- A 12 kg battery drawer slides lengthwise into a steel bay on runners. This part, one on each side, keeps it central and catches it if it enters askew.
- Datum: x = 0 at the middle of the robot's base, 30 mm ahead of the bay's own middle, forward positive; y from the centre line; heights from the floor plate.
- Bay wall: inner face at y 117.2.
- Drawer lip: outer face at y 88.4, between heights 28.7 and 56.7. At home the drawer spans x -221 to 290.
- Doorway: in the front wall, whose inner face is at x 285.2; the opening reaches y 93.
- A cable opening in the bay wall, x -328 to -252, stays free.
- Side load: no more than the drawer's weight, 120 N.
- Needed: 400 a year, indoors.

A flat strip standing out from the bay wall does this job, with its edge running along the drawer's lip. I cut it by laser from 3.04 mm S235 and weld it to the wall. Pushed edgewise by 120 N, it is loaded in its stiff direction.

The running edge lies at y 89.2, which leaves 0.8 mm to the lip. The strip is therefore 28 mm wide. It runs from x -215 to 278, nearly the whole length of the drawer at home, so the drawer stays straight to the end of its stroke. It stops 7 mm short of the front wall and well clear of the cable opening.

Over the front 40 mm the edge falls back by 8 mm, to y 97.2. That is wider than the doorway's 93, so a drawer that has passed the door cannot catch on the strip's end.

The part in FreeCAD (millimetres):

```python
"""Drawer guide. Welded inside a bay wall, it leads the drawer in by its lip.

z = 0 is the middle of its thickness, which lies 39.7 above the floor plate.
"""

import FreeCAD as App
import Part
from FreeCAD import Vector

WEB_T = 4.76
WEB_Y = 122
BATTERY = (440, 164, 86)
PAN_T = 1.9
FOAM_GAP = 4.5
GUIDE_T = 3.04
GUIDE_X = (-215, 278)
GUIDE_PLAY = 0.8
GUIDE_LEAD = (40, 8)

(rear, front), edge, root = GUIDE_X, BATTERY[1] / 2 + FOAM_GAP + PAN_T + GUIDE_PLAY, WEB_Y - WEB_T
z = -GUIDE_T / 2
profile = Part.makePolygon([
    Vector(rear, edge, z),
    Vector(front - GUIDE_LEAD[0], edge, z),
    Vector(front, edge + GUIDE_LEAD[1], z),
    Vector(front, root, z),
    Vector(rear, root, z),
    Vector(rear, edge, z),
])
guide = Part.Face(profile).extrude(Vector(0, 0, GUIDE_T))

result = guide
Part.show(result)
```
